- The standing jaw of a car-panel gripper. A moving jaw presses the sheet against its tip.
- Datum: the upper screw, on the plane of the jaw's seat. x points to the sheet, z up.
- Seat: two M8 screws at z = 0 and −30, and two 6 mm dowels at z = −15 and −45 that stand 12 mm into the jaw. The supporting plate and packers reach down to z = −55.5.
- The tip's face is at x = 49.5, with the grip line at z = −48.
- Panel flanges need free space above z = −38, beyond x = 26, screw heads included.
- A mounting foot begins at z = 23. Neighbouring jaw positions are 32.5 mm away sideways.
- Force on the tip: 1,010 N each cycle and 3 kN at worst, toward the seat.
- Steel sheet rubs the tip. 300 a year.

The free space for flanges makes this an L: a back 16 mm thick against the seat, and a toe 15 mm high reaching 49.5 mm to the sheet. With 8 mm screw heads the back ends at x = 24, inside the 26 mm allowed.

The toe lies on the grip line, so the force runs straight along it into the plate. Over its 15 × 15 mm section, 3 kN is 13 MPa. Wear and dents at the tip matter more than strength, so I choose 42CrMo4, hardened at the tip and blackened.

The profile is milled from the side, with a 3.2 mm radius in the inner corner. Holes are then made from the seat: two 9 mm screw holes and the upper dowel hole go through. The lower dowel hole lies behind the toe, so it is blind, reamed 14 mm deep for the 12 mm of dowel. Outer edges are broken, so they don't mark panels.

CAD program (CadQuery, mm):

```python
"""Fixed jaw."""

import math
import cadquery as cq

CLEAR = {3: 3.4, 4: 4.5, 5: 5.5, 6: 6.6, 8: 9}  # ISO 273 medium
DOWEL = 6
LEAD = 0.5  # lead-in at the mouth of a hole
POINT = 140  # carbide drills
PLATE_X = -117
JAW_T, JAW_BACK, JAW_TOE, JAW_ROOT, JAW_EDGE, JAW_TOP = 15, 16, 15, 3.2, 1.5, 10
JAW_BOTTOM, GRIP_X, JAW_CHAMFER = -136, -60, 0.5
JAW_GAP = 3  # between the closed, empty jaws; play and spring open it to 5.7 on the sheet
FIXED_Z, FIXED_STEP, FIXED_PACKER = -80.5, 15, 5
FIXED_SHIM = 1
JAW_DOWEL_IN = 12
FIXED_SEAT = PLATE_X + FIXED_PACKER + FIXED_SHIM

reach = GRIP_X - JAW_GAP / 2 - FIXED_SEAT
drop = FIXED_Z - JAW_BOTTOM
toe = JAW_TOE - drop

corners = [(0, JAW_TOP), (0, -drop), (reach, -drop), (reach, toe), (JAW_BACK, toe), (JAW_BACK, JAW_TOP)]
piece = (
    cq.Workplane("XZ")
    .polyline(corners)
    .close()
    .extrude(JAW_T / 2, both=True)
    .edges("|Y and (<X or >X or >Z)")
    .fillet(JAW_EDGE)
    .edges(cq.selectors.NearestToPointSelector((JAW_BACK, 0, toe)))
    .fillet(JAW_ROOT)
    .faces("|Y")
    .edges()
    .chamfer(JAW_CHAMFER)
)

# Screw holes and the through dowel hole, from the back
back = cq.Plane(origin=(0, 0, 0), xDir=(0, -1, 0), normal=(-1, 0, 0))
piece = (
    piece.copyWorkplane(cq.Workplane(back))
    .pushPoints([(0, 0), (0, -2 * FIXED_STEP)])
    .cskHole(CLEAR[8], CLEAR[8] + 2 * LEAD, 90)
)
piece = (
    piece.copyWorkplane(cq.Workplane(back))
    .pushPoints([(0, -FIXED_STEP)])
    .cskHole(DOWEL, DOWEL + 2 * LEAD, 90)
)

# Blind dowel hole: reamed, with the drill 1 deeper
depth = JAW_DOWEL_IN + 2
core = DOWEL - 0.2
drilled = depth + 1
point = core / 2 / math.tan(math.radians(POINT / 2))
dowel_hole = (
    cq.Workplane("XZ", origin=(0, 0, -3 * FIXED_STEP))
    .polyline(
        [
            (0, 0),
            (0, DOWEL / 2 + LEAD),
            (LEAD, DOWEL / 2),
            (depth, DOWEL / 2),
            (depth, core / 2),
            (drilled, core / 2),
            (drilled + point, 0),
        ]
    )
    .close()
    .revolve(360, (0, 0), (1, 0))
)

result = piece.cut(dowel_hole)
```
